We need a lid for the underside of a robot's cast base, to keep splashes and dust away from the leads inside. The base stands directly on the floor.

The opening is 348 mm across. Round it lies a recess 376 mm across and 8 mm deep, measured up from the floor, with twelve M4 threads on a 362 mm circle, the first 15° from the base's centre line. A rubber gasket, 1.2 mm thick once squeezed, goes between lid and recess. Screw heads are 4 mm high and must not touch the floor.

The lid carries nothing but the gasket's pressure. No cable passes through it. Quantity: 400 a year.

Height settles the thickness. Of the 8 mm recess the gasket takes 1.2 and the screw heads 4, which leaves 2.8 mm. A 2 mm sheet keeps the heads 0.8 mm off the floor.

DC01 steel is enough for a lid without load, and zinc plating protects it under a wet base. It is a flat disc, laser cut with its holes in one go, so it needs no tool.

The disc is 374 mm across and has 1 mm of play all round in the recess. Twelve 4.5 mm holes match the threads. The screws stand 362 × π / 12 = 95 mm apart along the rim, which is how far the sheet must press the gasket by itself. The middle stays closed.

The model, in FreeCAD:

```python
"""Floor plate."""

import math
import FreeCAD as App
import Part
from FreeCAD import Vector

GASKET_SQUEEZED = 1.2
M4_CLEARANCE = 4.5


def polar(radius, angle, centre=(0, 0)):
    return centre[0] + radius * math.cos(math.radians(angle)), centre[1] + radius * math.sin(math.radians(angle))


def ring(diameter, count, first=0, centre=(0, 0)):
    return [polar(diameter / 2, first + 360 * k / count, centre) for k in range(count)]


FLOOR_PLATE_D = 374
FLOOR_PLATE_THICK = 2
FLOOR_RECESS = 8
FLOOR_SCREWS = ring(362, 12, 15)

FLOOR_PLATE_Z = FLOOR_RECESS - GASKET_SQUEEZED - FLOOR_PLATE_THICK

plate = Part.makeCylinder(FLOOR_PLATE_D / 2, FLOOR_PLATE_THICK, Vector(0, 0, FLOOR_PLATE_Z))
holes = [Part.makeCylinder(M4_CLEARANCE / 2, FLOOR_PLATE_THICK + 2, Vector(u, v, FLOOR_PLATE_Z - 1)) for u, v in FLOOR_SCREWS]

result = plate.cut(holes)
Part.show(result)
```
